- Keeps the abrasive in a small slurry tank from settling.
- Sits on the lower end of a vertical rod, 15.9 in diameter, that ends 38 mm above the tank's floor.
- From the rod's axis it is 45 mm to the nearest tank wall and 54 mm to a pump.
- The rod turns at 200 rpm, with 0.9 N m rated.
- Tank: about 15 L of colloidal silica, pH 10 to 11, at room temperature.
- It has to rinse clean, as dried slurry forms hard grains that scratch wafers.
- 40 a year.

Settling starts at the floor, so the paddle should push liquid up or down rather than only round. I use two blades pitched at 45 degrees, bent from one piece of 1.9 mm stainless 316. There are no screws or hubs where slurry could dry.

The middle is a flat bar, 64 x 24 mm, welded to the rod's end. At each end a blade 20 mm long turns off one side, opposite to the other, so the paddle is balanced. Each blade slopes down by 10 mm and ends about 27 mm above the floor.

The outer corners run at a radius of 41 mm. That clears the wall by about 4 mm and the pump by 13 mm, so the rod must hang straight. At 200 rpm the corners move at 0.041 × 20.9 = 0.86 m/s. Laser cutting and two bends need no special tool.

CAD program (CadQuery, mm):

```python
"""Stirrer paddle. Two pitched blades keep the abrasive from settling.

It is drawn upside down: z = 0 is the face that is welded to the rod's end, and +z points to the tank's floor.
"""

import math

import cadquery as cq

SKIN = 1.9
PADDLE_L, PADDLE_W, BLADE_L, BLADE_DROP = 64, 24, 20, 10

heel = PADDLE_W / 2 + 2 * SKIN
bend = (heel - SKIN * math.tan(math.radians(22.5)), SKIN)  # inside corner of the 45 degree fold
lip = SKIN * math.sqrt(0.5)

blade = (
    cq.Workplane("YZ", origin=(PADDLE_L / 2, 0, 0))
    .polyline([
        (0, 0),
        (heel, 0),
        (heel + BLADE_DROP, BLADE_DROP),
        (heel + BLADE_DROP - lip, BLADE_DROP + lip),
        bend,
        (0, SKIN),
    ])
    .close()
    .extrude(-BLADE_L)
)

# bent at an inside radius of one thickness
middle = (PADDLE_L - BLADE_L) / 2
blade = blade.edges(cq.selectors.NearestToPointSelector((middle, heel, 0))).fillet(2 * SKIN)
blade = blade.edges(cq.selectors.NearestToPointSelector((middle, *bend))).fillet(SKIN)

paddle = (
    cq.Workplane("XY")
    .rect(PADDLE_L, PADDLE_W)
    .extrude(SKIN)
    .union(blade)
    .union(blade.rotate((0, 0, 0), (0, 0, 1), 180))
)

result = paddle
```
